A strapped battery must not slide on the flat roof of a small quadcopter, or rest on its screws. This piece goes between them. Positions are (x across, y toward the tail) from the craft's centre, in mm.

- The roof is 30 to 37 wide between y = -76 and 24.
- Screw heads 5.7 across and 1.65 high stand on it at (±15, -69) and (±14.5, 4.5), and more at y = -115 and 37. A long pack may overhang them.
- Strap slots in the roof, between 1.7 and 7.4 from the middle line, must stay open. They run from about y = -59 to -7 and from 2 to 29.
- The 250 g pack presses with 20 N in a jolt.
- It must stay on the roof when the battery is taken off.
- 300 a year.

Grip and screw heads are the two concerns. EPDM rubber gives the grip, and at 3 thick it holds the pack 1.35 above the heads, including those beyond its ends.

It is cut from self-adhesive sheet, which needs no mould and stays on the roof when the pack comes off. All its shape is therefore in the outline.

The pad is about 99 long and mostly follows the roof's edge, so that the pack has a long seat. Round the four nearby screws it is cut back to a 7.4 circle, which leaves 0.85 round each head and lets a key in. The front strap slots are repeated as closed windows. The rear ones run out through the pad's end, as the roof's slots go on past it.

CAD program (CadQuery, mm):

```python
"""Battery pad. Follows the top plate; its rear slots are open toward the tail."""

import cadquery as cq

PAD_T = 3
POSTS = [(14, -115), (15, -69), (14.5, 4.5), (14.5, 37)]
BODY_X = 18.5
TAIL_X = 18
DECK_X, RIB_X, SLOT_X = 15, 1.7, 7.4
TOP_WAIST = [(BODY_X, -57, 2), (DECK_X, -53.5, 2), (DECK_X, -10, 2), (TAIL_X, -7, 2)]
LONG_SLOT = [(RIB_X, -59.5, 1), (SLOT_X, -54.5, 1), (SLOT_X, -7.3, 1), (RIB_X, -12, 1)]
SHORT_SLOT = [(RIB_X, 1.5, 1), (SLOT_X, 6, 1), (SLOT_X, 29.5, 1), (RIB_X, 24.5, 1)]
PAD_FRONT = [(7, -70.8, 3), (14, -75.5, 0.8), (16, -74, 0.8), (16, -70, 0), (BODY_X, -66, 0)]
PAD_STEP, PAD_END, PAD_NOTCH_D, PAD_BLEND = 1.5, 23.5, 7.4, 1.5


def round_corner(body, x, y, radius):
    """Fillet the upright edge at (x, y)."""
    return body.edges(cq.selectors.NearestToPointSelector((x, y, PAD_T / 2))).fillet(radius)


def outline(corners):
    """A plate through corners (x, y, radius)."""
    body = cq.Workplane("XY").polyline([c[:2] for c in corners]).close().extrude(PAD_T)
    for x, y, radius in corners:
        if radius:
            body = round_corner(body, x, y, radius)
    return body


def flipped(corners):
    return [(-c[0], *c[1:]) for c in reversed(corners)]


def whole(half):
    """The right half's corners, then the left half's."""
    return half + flipped(half)


def both(points):
    return [(side * x, y) for x, y in points for side in (1, -1)]


ROOT_HOLES = both(POSTS[1:3])

mouth_in, mouth_out = SHORT_SLOT[:2]
tail = [(TAIL_X, PAD_STEP, 0), (DECK_X, PAD_STEP, 0), (DECK_X, PAD_END, 1), (SLOT_X, PAD_END, 1), mouth_out, mouth_in, (RIB_X, PAD_END, 1)]

pad = outline(whole(PAD_FRONT + TOP_WAIST + tail))
for corners in (LONG_SLOT, flipped(LONG_SLOT)):
    pad = pad.cut(outline(corners))
pad = pad.cut(cq.Workplane("XY").pushPoints(ROOT_HOLES).circle(PAD_NOTCH_D / 2).extrude(PAD_T))
for x, y in both([PAD_FRONT[-1][:2]]):
    pad = round_corner(pad, x, y, PAD_BLEND)

result = pad
```
